Three pipe unions on a parts washer are closed and opened by wet, greasy hands without tools, and each needs a nut, 9,000 a year in all. Taking the neck's end face as datum, the neck has an M45 x 1.5 thread 16 mm long below it, a flange of 42.5 mm diameter and 3 mm thickness rests on it, and a 36 mm barrel rises from the flange to other fittings that begin 9 mm above the face. An O-ring in the neck's 36 mm bore does the sealing, so the nut only holds the flange down against 1 bar at proof, about 100 N.

The nut needs grip more than strength: 0.1 MPa on a 36 mm bore is 102 N. At 9,000 a year a die pays, and zinc casts the grip ribs at no extra cost. The thread and bores, which need accuracy, are cut afterwards.

Eight round ribs stand 2.5 mm out of a 52 mm body, 57 mm across in all, so that a greasy hand can turn it. Body and ribs taper by about 1.5 degrees to leave the die.

A lip 4 mm thick bears on the flange. Its 36.5 mm hole slips over the 36 mm barrel but not over the flange. The thread runs 14 mm down the neck, about nine turns. Above it a relief of 45.5 mm gives the threading tool room to run out and lets the flange sit flat under the lip. The top ends 7 mm above the neck's face, 2 mm below the nearest fitting.

The part in CadQuery (millimetres):

```python
"""Coupling nut."""

from math import radians, tan
import cadquery as cq

M45F = (45, 1.5)
NUT_D, NUT_TOP, NUT_LOW, NUT_HOLE, NUT_RIBS, NUT_RIB, NUT_DRAFT = 52, 7, -14, 36.5, 8, 6, 1.5
NUT_RELIEF = (45.5, -0.15, 3)


def turned(outside):
    """A solid of revolution about z, from its outline."""
    points = [(0, outside[0][1])] + [(d / 2, z) for d, z in outside] + [(0, outside[-1][1])]
    return cq.Workplane("XZ").polyline(points).close().revolve(360, (0, 0), (0, 1))


def rod(d, z0, z1):
    return cq.Workplane("XY", origin=(0, 0, z0)).circle(d / 2).extrude(z1 - z0)


def nut_form():
    slope = 2 * tan(radians(NUT_DRAFT)) * (NUT_TOP - NUT_LOW)
    form = turned([(NUT_D, NUT_LOW), (NUT_D - slope, NUT_TOP)]).faces(">Z").edges().fillet(1)
    rib = turned([(NUT_RIB, NUT_LOW), (NUT_RIB - slope, NUT_TOP - 1.5)]).val()
    ribs = (
        cq.Workplane("XY")
        .polarArray(NUT_D / 2 - 0.5, 0, 360, NUT_RIBS)
        .eachpoint(lambda loc: rib.moved(loc))
    )
    return form.union(ribs)


nut = (
    nut_form()
    .cut(rod(NUT_HOLE, NUT_LOW, NUT_TOP))
    .cut(rod(M45F[0], NUT_LOW, NUT_RELIEF[2]))
    .cut(rod(*NUT_RELIEF))
)

result = nut
```
